Between the two roller rows of a greased self-aligning bearing, a ring has to centre the cages and stop slack rollers from drifting inward. It turns with the inner ring at 2400 rpm. Positions are from the bearing's axis and middle plane.

- Seat: a land on the inner ring, 112.4 mm in diameter and 2.4 mm wide, reached from either end.
- Rollers: 17.5 mm thick, with flat inner ends square to axes that lean 8.3 degrees. The middle of each end lies 64.58 mm from the axis and 2.25 mm from the middle plane.
- Thrust moves a row inward by an estimated 0.21 mm; it must not touch the ring then.
- Cages: one rim each side, its inside 65.6 mm in radius at 0.15 mm from the middle, closing at 8.3 degrees outward. Play of 0.1 to 0.2 mm is wanted.
- The ring must stay square and central.
- Quantity: 20,000 a year.

The leaning roller ends leave a wedge-shaped space, so the ring is a wedge: about 3.8 mm wide near the top and 1.2 mm at the foot. Its flanks run parallel to the roller ends and stand 0.4 mm off at their middle, 0.33 mm at their sides. That clears the 0.21 mm movement under thrust.

So narrow a foot can't keep a loose ring square. The bore is therefore 112.35 mm, a press fit 0.05 mm tight on the land. The hoop stress is 0.05 / 112.35 × 208,000 ≈ 93 MPa. With a section of 23 mm², a mean stress of 82 MPa and friction of 0.12, the fit holds 2π × 82 × 23 × 0.12 ≈ 1.4 kN along the shaft.

Two slopes beside a 2 mm crest follow the cage rims with 0.15 mm of play.

The material is 100Cr6 tube, which wastes little on so thin a ring. It is turned, parted off, hardened to 58 HRC against rubbing, and ground. Corners of 0.3 mm at foot and flanks avoid knife edges.

The model, in CadQuery:

```python
"""Guide ring."""

from math import cos, radians, sin, tan
import cadquery as cq

SPHERE_R = 73  # outer raceway; the inner raceways have the same profile radius
LAND_D = 112.4  # middle land of the inner ring
ROLLER_D = 17.5
ROLLER_L = 14.2
CONTACT = 8.3  # contact angle
PLAY = 0.02  # at each raceway: radial clearance 0.08 (ISO 5753 group N), set by choosing a size group of rollers
CONE_LIFT = 0.7  # inside of the cone above the roller axes
GUIDE_FIT = 0.05  # tight on the land, so that it can't cock and take the cages with it
GUIDE_PLAY = 0.4  # at the middle of each roller end (0.33 at the end's sides): room for the loaded row to move inward under thrust
RIM_PLAY = 0.15  # to the rims of the cages
GUIDE_FLAT, GUIDE_CORNER = 2, 0.3
SIN, COS, TAN = (f(radians(CONTACT)) for f in (sin, cos, tan))
ROLLER_AT = SPHERE_R - PLAY - ROLLER_D / 2  # from the bearing's centre, along the line of contact
CONE_AT = ROLLER_AT + CONE_LIFT


def leaning(out, along):
    """Radius and height of a point that lies so far out on the line of contact, and so far along the roller."""
    return out * COS - along * SIN, out * SIN + along * COS


def cone(z, t):
    """Radius, at height z, of the cage's inside (t = 0) or of a parallel cone that lies t further out (inward if negative)."""
    return (CONE_AT + t - z * SIN) / COS


GUIDE_CREST = cone(GUIDE_FLAT / 2, -RIM_PLAY), GUIDE_FLAT / 2
GUIDE_EDGE = leaning(CONE_AT - RIM_PLAY, -ROLLER_L / 2 - GUIDE_PLAY)
GUIDE_BORE = LAND_D - GUIDE_FIT
GUIDE_FOOT = GUIDE_BORE / 2, GUIDE_EDGE[1] - (GUIDE_EDGE[0] - GUIDE_BORE / 2) * TAN

half = [GUIDE_CREST, GUIDE_EDGE, GUIDE_FOOT]
section = (
    cq.Sketch()
    .polygon([*half, *[(r, -z) for r, z in reversed(half)], GUIDE_CREST])
    .vertices("not >X")
    .fillet(GUIDE_CORNER)
    .reset()
)
ring = cq.Workplane("XZ").placeSketch(section).revolve(360, (0, 0, 0), (0, 1, 0))

result = ring
```
